This part lets a mixer's drum turn on a fixed spindle. Measured forward from the mix-side face of the drum's 6 mm base plate, a 6007 bearing (62 mm outside, 14 wide) starts at −25 mm and a 6006 (55 mm, 13 wide) at 59 mm. A loose sleeve, 60 mm outside, spaces their outer rings. The spindle ends at 78 mm. A 62 × 7 mm shaft seal and a 62 mm circlip sit behind the 6007. The plate, and a brace at 38 to 40 mm, are welded round the cup through 78.4 mm bores. The outer rings turn with the drum under up to 4.9 kN. Thrust runs rearward while mixing and forward in a pour. Wet concrete covers the front. 500 a year.

Slurry must never reach the bearings, so the mix end is solid, 8 mm thick, and everything goes in from the rear. The bore therefore steps down forward: 62 mm, then 55 mm, then a 49 mm recess for the spindle's end. The step behind that recess pushes on the 6006 while mixing; the circlip's groove takes the pull of a pour.

The load turns relative to the outer rings, which would creep in a loose seat, so both seats are tight, drawn 0.02 mm under size. Between them the bore clears the sleeve.

The cup is turned from mild steel bar, which welds well. At 78 mm outside it leaves 8 mm of wall at the larger seat and 6.5 mm at the groove. Welding distorts it, so the seats are finished afterwards.

The part in CadQuery (millimetres):

```python
"""Bearing cup; z runs forward along the drum's axis, and the mix-side face of the base plate is at z = -85."""

import cadquery as cq

DRUM_BEARING, TIP_BEARING = (35, 62, 14), (30, 55, 13)  # 6007 and 6006: the second passes freely through the seat of the first
CUP_D, CUP_S, CUP_END, BEARING_S = 78, -128, 4, -110
SLEEVE = (50, 60, 70)  # between the outer rings, so that both are pressed in without load on the balls
SLEEVE_S = BEARING_S + DRUM_BEARING[2]
INNER_S = SLEEVE_S + SLEEVE[2]
TIP_S = INNER_S + TIP_BEARING[2]
CUP_CLIP = (54, 65, 2)
CUP_SEAT_R, CUP_TIP_R = (bearing[1] / 2 - 0.01 for bearing in (DRUM_BEARING, TIP_BEARING))  # N7: the turning rings are tight
CUP_BORE = [(CUP_SEAT_R + 1, CUP_S), (CUP_SEAT_R, CUP_S + 2), (CUP_SEAT_R, SLEEVE_S + 2), (CUP_SEAT_R - 0.2, SLEEVE_S + 2), (CUP_SEAT_R - 0.2, INNER_S + 0.5),
            (CUP_TIP_R + 0.5, INNER_S + 0.5), (CUP_TIP_R, INNER_S + 1.5), (CUP_TIP_R, TIP_S), (CUP_TIP_R - 3, TIP_S), (CUP_TIP_R - 3, TIP_S + 9)]
CUP_GROOVE = (BEARING_S - CUP_CLIP[2] - 0.2, BEARING_S - 0.05)


def ring(bore, outside, width):
    return cq.Workplane("XY").circle(outside / 2).circle(bore / 2).extrude(width)


def turned(points):
    """A half section of (radius, z), revolved about z."""
    return cq.Workplane("XZ").polyline(points).close().revolve(360, (0, 0), (0, 1))


r = CUP_D / 2
piece = turned([(0, CUP_END), (0, CUP_BORE[-1][1]), *CUP_BORE[::-1], (r - 1, CUP_S), (r, CUP_S + 1), (r, CUP_END - 3), (r - 3, CUP_END)])
piece = piece.cut(ring(*CUP_CLIP[:2], CUP_GROOVE[1] - CUP_GROOVE[0]).translate((0, 0, CUP_GROOVE[0])))

result = piece
```
